- Joins a small gearmotor to a hollow port on a soft robot arm, so that gallery staff can pull the motor off and plug in another.
- Datum: the port's axis at the skin's inner face; + is outward.
- Port: thread 7 mm across up to +9.5, then a plain tip 5.5 mm across up to +12.5. A bore of 3.3 mm runs through both. The tip has a notch 1.5 mm wide and 2.5 mm deep. Opposite it, at +10.7, is a spot for the tip of an M2 screw.
- A nut 12.5 mm across fills the space up to about +5.
- Gearmotor: 12 × 10 mm, gearbox 9 mm long. Its face has a boss 4 mm across and 0.7 mm high, and two M1.6 holes 9 mm apart. The shaft is 3 mm across and 25 mm long, and must reach at least −9.
- Torque: 0.08 N·m. Dust must stay out of the gears.
- Six in each arm, 12 a year.

The port's tip ends at +12.5, and a floor of 2.4 mm on top of it carries the motor. The shaft then reaches −10.1. The floor also lets M1.6 × 4 screws bite 1.6 mm into the gearbox; their heads go in from the port's side.

The round socket is 15 mm across and starts at +5.6, clear of the nut. It guides the port over 6.9 mm with 0.1 mm of radial play. A key 1.3 mm wide and 2.3 mm deep takes the torque: 0.08 N·m at about 2.25 mm is 36 N, or 12 N/mm² in its 3 mm² root.

One M2 set screw holds the cradle on. Its nut slides into a slot from the mouth, so no thread is cut in plastic.

A skirt 0.8 mm thick encloses the gearbox against dust. The cradle is printed in resin, standing on its mouth.

The part in FreeCAD (millimetres):

```python
"""Cradle."""

import math
import FreeCAD as App
import Part
from FreeCAD import Vector

WALL = 1  # the arm's silicone skin, under the nut
STUD_HOLE = 2.2
NUT_H = 1.6
PORT_D = 7
PORT_ROOT = 5.5
PORT_BORE = 3.3
PORT_NECK = 0.5
PORT_THREAD = 9
PORT_TIP = 3
PORT_KEY = 1.5
DRIVE_KEY = 2.5
PORT_PLAY = 0.2
HAND_NUT_H = 4
CRADLE_D, CRADLE_FLOOR, CRADLE_WALL, CRADLE_PLAY, CRADLE_CLEAR, NUT_SLOT = 15, 2.4, 0.8, 0.15, 0.6, 4.2
MOTOR_W = 12
MOTOR_H = 10
GEARBOX_L = 9
MOTOR_BOSS = 4
MOTOR_BOSS_H = 0.7
MOTOR_HOLES = 9
MOTOR_SCREW = 1.6
LEAD_IN = 0.3
DRIVE_TIP = PORT_NECK + PORT_THREAD + PORT_TIP
MOTOR_FACE = DRIVE_TIP + CRADLE_FLOOR
CRADLE_MOUTH = WALL + HAND_NUT_H + CRADLE_CLEAR
SET_SCREW_AT = DRIVE_TIP - 1.8
SET_NUT_AT = 4.6


def make_cradle():
    """A keyed socket for the port, in the port's coordinates, and a skirt that keeps dust from the gears."""
    top = MOTOR_FACE + GEARBOX_L
    cradle = Part.makeCylinder(CRADLE_D / 2, MOTOR_FACE - CRADLE_MOUTH, Vector(0, 0, CRADLE_MOUTH))
    cradle = cradle.makeChamfer(LEAD_IN, [e for e in cradle.Edges if abs(e.CenterOfMass.z - CRADLE_MOUTH) < 1e-3])

    w = MOTOR_W + 2 * (CRADLE_WALL + CRADLE_PLAY)
    h = MOTOR_H + 2 * (CRADLE_WALL + CRADLE_PLAY)
    skirt = Part.makeBox(w, h, top - DRIVE_TIP, Vector(-w / 2, -h / 2, DRIVE_TIP))
    skirt = skirt.makeFillet(CRADLE_WALL, [e for e in skirt.Edges if abs(e.Vertexes[0].Z - e.Vertexes[1].Z) > 1])
    cradle = cradle.fuse(skirt).removeSplitter()

    w = MOTOR_W + 2 * CRADLE_PLAY
    h = MOTOR_H + 2 * CRADLE_PLAY
    cradle = cradle.cut(Part.makeBox(w, h, GEARBOX_L + 1, Vector(-w / 2, -h / 2, MOTOR_FACE)))
    rim = [
        e for e in cradle.Edges
        if abs(e.CenterOfMass.z - top) < 1e-3
        and abs(e.CenterOfMass.x) < w / 2 + 0.01
        and abs(e.CenterOfMass.y) < h / 2 + 0.01
    ]
    cradle = cradle.makeChamfer(LEAD_IN, rim)

    mouth = Vector(0, 0, CRADLE_MOUTH)
    port_r = PORT_D / 2 + PORT_PLAY / 2
    sink_r = PORT_D / 2 + 2 * LEAD_IN
    holes = [
        Part.makeCylinder(port_r, DRIVE_TIP - PORT_TIP - CRADLE_MOUTH, mouth),
        Part.makeCone(sink_r, port_r, sink_r - port_r, mouth),
        Part.makeCylinder(PORT_ROOT / 2 + PORT_PLAY / 2, DRIVE_TIP - CRADLE_MOUTH, mouth),
        Part.makeCylinder(PORT_BORE / 2, top - CRADLE_MOUTH, mouth),
    ]
    for x in (-MOTOR_HOLES / 2, MOTOR_HOLES / 2):
        start = Vector(x, 0, CRADLE_MOUTH)
        holes.append(Part.makeCylinder(MOTOR_SCREW / 2 + 0.1, top - CRADLE_MOUTH, start))
        holes.append(Part.makeCylinder(MOTOR_SCREW + 0.1, DRIVE_TIP - CRADLE_MOUTH, start))
    boss_h = MOTOR_BOSS_H + LEAD_IN
    holes.append(Part.makeCylinder(MOTOR_BOSS / 2 + PORT_PLAY / 2, boss_h, Vector(0, 0, MOTOR_FACE - boss_h)))
    for hole in holes:
        cradle = cradle.cut(hole)

    key_w = PORT_KEY - PORT_PLAY
    key_h = DRIVE_KEY - PORT_PLAY
    key = Part.makeBox(key_w, PORT_KEY, key_h, Vector(-key_w / 2, (PORT_BORE + PORT_PLAY) / 2, DRIVE_TIP - key_h))  # key
    cradle = cradle.fuse(key).removeSplitter()

    cradle = cradle.cut(Part.makeCylinder(STUD_HOLE / 2, CRADLE_D, Vector(0, 0, SET_SCREW_AT), Vector(0, -1, 0)))

    # slot for the set screw's nut
    y = -SET_NUT_AT + PORT_PLAY
    r = NUT_SLOT / 2
    corner = r / math.cos(math.radians(30))
    points = [
        Vector(-r, y, SET_SCREW_AT - CRADLE_D),
        Vector(r, y, SET_SCREW_AT - CRADLE_D),
        Vector(r, y, SET_SCREW_AT + corner / 2),
        Vector(0, y, SET_SCREW_AT + corner),
        Vector(-r, y, SET_SCREW_AT + corner / 2),
    ]
    slot = Part.Face(Part.makePolygon(points + points[:1])).extrude(Vector(0, -(NUT_H + PORT_PLAY), 0))
    return cradle.cut(slot).removeSplitter()


result = make_cradle()
Part.show(result)
```
